A tow robot carries 39 kg of ballast in its tapered nose, above two fore-and-aft beams. This bracket joins one beam to the ballast; two share the load.

Positions in mm: x sideways from the centre line, y rearward from the drive axle, z from the floor.

- Beam: 10 wide, x 60 to 70, top face at z 342, steel, part of a welded frame.
- Ballast: flat underside at z 352, with 11 mm holes at (85, -850) and (135, -745) for M10 screws put in from above. Nothing can be held from below.
- Nose panel: its inner face runs from x 114 at y -868 to x 165 at y -763. Keep 8 clear.
- The robot works outdoors.
- 120 a year.

The part must fill the 10 mm between beam and ballast, so a flat 10 mm plate of S235, laser-cut and welded to the beam, does the job without a bend.

Half the ballast is 191 N. If all of it bore on the outer edge, 83 mm from the beam, the plate would see 16 N m on a root 141 mm long. That is 141 × 10² / 6 = 2,350 mm³, or 7 MPa, so no rib is needed.

Since no nut can be held below, the two M10 threads are tapped through the plate and give the screws 10 mm of engagement. The edge keeps 18 mm from each screw's centre. Its outer side runs parallel to the line through the screws and so follows the nose panel, about 10 mm from it at both corners. The plate is symmetrical through its thickness, so it can be turned over for the other beam. Bare S235 would rust outdoors, so the plate is painted with the frame after welding, with its threads plugged.

The model, in build123d:

```python
"""Weight ledge. One lies on each beam and takes the counterweight's screws. z = 0 is the beam's top face, 342 above the floor"""

from build123d import *

BEAM_X = 60
BEAM_T = 10
WEIGHT_SCREWS, LEDGE_EDGE = [(85, -850), (135, -745)], 18  # on each side


def holes(places, d, depth=None):
    with Locations(*places):
        Hole(d / 2, depth)


(near, front), (far, rear) = WEIGHT_SCREWS
with BuildPart() as ledge:
    with BuildSketch() as outline:
        Polygon((BEAM_X, front - LEDGE_EDGE), (near + LEDGE_EDGE, front - LEDGE_EDGE), (far + LEDGE_EDGE, rear - LEDGE_EDGE),
                (far + LEDGE_EDGE, rear + LEDGE_EDGE), (BEAM_X, rear + LEDGE_EDGE), align=None)
        fillet(outline.vertices(), 6)
    extrude(amount=BEAM_T)
    holes(WEIGHT_SCREWS, 10)

result = ledge.part
```
